Behind a helicopter's tail rotor, a brass bush slides along the shaft and turns with it at up to 12,700 rpm. The part to be designed sits on that bush and passes its sliding movement to two links, one for each blade. Take as datum the plane of the links' pivots, square to the shaft. The pivots lie 9 mm to either side of the shaft's axis, and the links are 2 mm thick with 1.55 mm holes. The bush has a knurled seat of 4.5 mm diameter. Two ball bearings on the bush begin 4 mm from the datum on the side away from the rotor, and must be shut in by their inner rings, which are about 6 mm across. Towards the rotor there are 2.7 mm of room. The links together take up to 25 N, and 5,000 parts are needed a year.

At this speed balance matters, so the yoke is the same on both sides of the shaft. Light, unfilled nylon keeps the pull on its arms low and lets it press over the knurl without cracking; the 4.42 mm bore is 0.08 mm under the seat.

A round nose reaches 4 mm to the bearings and tapers to 6 mm there. It pushes on the inner ring alone, and the outer rings stay free.

Each arm ends in a fork 6 mm wide with a 2.2 mm slot, which gives the 2 mm link 0.1 mm on each side and leaves cheeks of 1.9 mm. A 1.4 mm thread-forming screw cuts into the 1.15 mm holes of both cheeks and serves as the pivot, so no separate pin or nut can fly off. Side cores form these holes. Each link's share of 12.5 N is small for two cheeks. Towards the rotor the yoke takes up 2 mm of the room.

The model, in build123d:

```python
"""Pitch yoke. Along x, about its pins' plane; its nose shuts in the slider's bearings."""

import math
from build123d import *

PRESS_PLASTIC = 0.08
EYE_T = 2
LINK_PILOT = 1.15
FORK_W = 6
SLIDER_Y = -19.5
YOKE_Y = -26
TAIL_ARM = 9
SLIDER_BEARING = (5, 8, 2.5)
YOKE_SEAT_D = 4.5
Z = Vector(0, 0, 1)
SIDE = Plane.XZ
CUT = Mode.SUBTRACT


def outline(corners):
    """A sketch through corners (u, v) or (u, v, radius)."""
    if sum(a[0] * b[1] - a[1] * b[0] for a, b in zip(corners, corners[1:] + corners[:1])) < 0:
        corners = corners[::-1]
    points, turns = [Vector(*c[:2]) for c in corners], []
    for k, (point, corner) in enumerate(zip(points, corners)):
        radius = corner[2] if len(corner) > 2 else 0
        back, on = (points[k - 1] - point).normalized(), (points[(k + 1) % len(points)] - point).normalized()
        half = math.radians(back.get_angle(on) / 2)
        reach = radius / math.tan(half)
        turns.append([point + back * reach, point + (back + on).normalized() * (radius / math.sin(half) - radius), point + on * reach] if radius else [point])
    with BuildSketch() as sketch:
        with BuildLine():
            for turn, following in zip(turns, turns[1:] + turns[:1]):
                if len(turn) > 1:
                    ThreePointArc(*turn)
                if (following[0] - turn[-1]).length > 1e-6:
                    Line(turn[-1], following[0])
        make_face()
    return sketch.sketch


def oblong(u, v, length, width, radius=0):
    return [(u + a * length / 2, v + b * width / 2, radius) for a, b in ((-1, -1), (1, -1), (1, 1), (-1, 1))]


def eyes(*circles):
    """A sketch of circles (u, v, d), each joined to the next by its tangents."""
    with BuildSketch() as sketch:
        for u, v, d in circles:
            with Locations((u, v)):
                Circle(d / 2)
        for (u0, v0, d0), (u1, v1, d1) in zip(circles, circles[1:]):
            way, open_ = math.atan2(v1 - v0, u1 - u0), math.acos((d0 - d1) / 2 / math.hypot(u1 - u0, v1 - v0))
            touch = lambda u, v, d, side: (u + d / 2 * math.cos(way + side * open_), v + d / 2 * math.sin(way + side * open_))
            Polygon(touch(u0, v0, d0, -1), touch(u1, v1, d1, -1), touch(u1, v1, d1, 1), touch(u0, v0, d0, 1), align=None)
    return sketch.sketch


def prism(sketch, low, high, plane=Plane.XY, mode=Mode.ADD):
    extrude(plane.offset(low) * sketch, amount=high - low, dir=plane.z_dir, mode=mode)


def boss(d, start, end, tip=None, mode=Mode.ADD):
    """A round or tapered feature from one point to another."""
    run, align = Vector(end) - Vector(start), (Align.CENTER, Align.CENTER, Align.MIN)
    with Locations(Plane(start, z_dir=run)):
        Cone(d / 2, tip / 2, run.length, align=align, mode=mode) if tip else Cylinder(d / 2, run.length, align=align, mode=mode)


def hole(d, start, end, tip=None):
    boss(d, start, end, tip, CUT)


nose = SLIDER_Y - YOKE_Y - SLIDER_BEARING[2]
with BuildPart() as yoke:
    prism(eyes((-TAIL_ARM, 0, 3.8), (0, 0, 4), (TAIL_ARM, 0, 3.8)), -FORK_W / 2, FORK_W / 2, SIDE)
    boss(7.8, Z * -2, Z * 2)
    boss(7, Z * 2, Z * nose, 6)
    hole(YOKE_SEAT_D - PRESS_PLASTIC, Z * -2, Z * nose)
    for side in (1, -1):
        prism(outline(oblong(side * TAIL_ARM, 0, 5.6, EYE_T + 0.2)), -3, 3, mode=CUT)
        hole(LINK_PILOT, (side * TAIL_ARM, -FORK_W / 2, 0), (side * TAIL_ARM, FORK_W / 2, 0))

result = yoke.part
```
